Something soft has to go between a drone's skids and the ground. Each skid is a 10 mm carbon tube. Along it there are 96 mm to cover, from the end face of a plastic fitting, 12.5 mm across, to a soft end cap, 11.6 mm across. All are centred on the tube, and neither the fitting nor the cap should touch the ground first.

The part must stay put without glue, so that a customer can pull it off and fit a new one, and it should help to keep the skid centred in its fitting. The craft weighs 1.5 kg. Hard landings bring 44 N, at worst all on the outer end of one of these. Expect wet grass, stones and a hot car. There are four on each drone, so 4,000 a year.

Foam does this with the least mass. EVA is pressed and foamed in a two-part mould round core rods, which gives a closed surface with no tool cutting the soft material.

The bore is 9.2 mm, 0.8 less than the tube, so the sleeve holds by its own stretch and still comes off by hand. At 96 mm long it fills the space between fitting and cap, and with one on each side the skid stays centred.

The outside is 18 mm, which leaves a wall of 4.4. The ground is then 9 mm from the tube's axis, with the fitting's surface at 6.25, so the foam can give 2.7 mm before anything hard touches. Whether it does so at 44 N on one end is to be tested.

The outer edges are rounded by 1.5 mm. Four shallow grooves, 1.2 deep and 20 apart, run round the middle.

The part in OpenSCAD (millimetres):

```openscad
// Foam sleeve.

$fn = 96;
eps = 0.01;

SKID_D = 10;
SLEEVE_D = 18;
SLEEVE_L = 96;
SLEEVE_EDGE = 1.5;
GROOVES = 4;
GROOVE_PITCH = 20;
GROOVE_RADIUS = 2;
GROOVE_DEPTH = 1.2;
SLEEVE_STRETCH = 0.8;
GROOVE_PLACES = [for (k = [0 : GROOVES - 1]) SLEEVE_L / 2 + (k - (GROOVES - 1) / 2) * GROOVE_PITCH];

module section() {
    difference() {
        offset(r = SLEEVE_EDGE) offset(delta = -SLEEVE_EDGE)
            translate([-SLEEVE_D / 2, 0])
                square([SLEEVE_D, SLEEVE_L]);
        translate([-SLEEVE_D, -eps])
            square([SLEEVE_D + (SKID_D - SLEEVE_STRETCH) / 2, SLEEVE_L + 2 * eps]);
        for (z = GROOVE_PLACES)
            translate([SLEEVE_D / 2 - GROOVE_DEPTH + GROOVE_RADIUS, z])
                circle(GROOVE_RADIUS);
    }
}

module sleeve() {
    rotate_extrude() section();
}

sleeve();
```
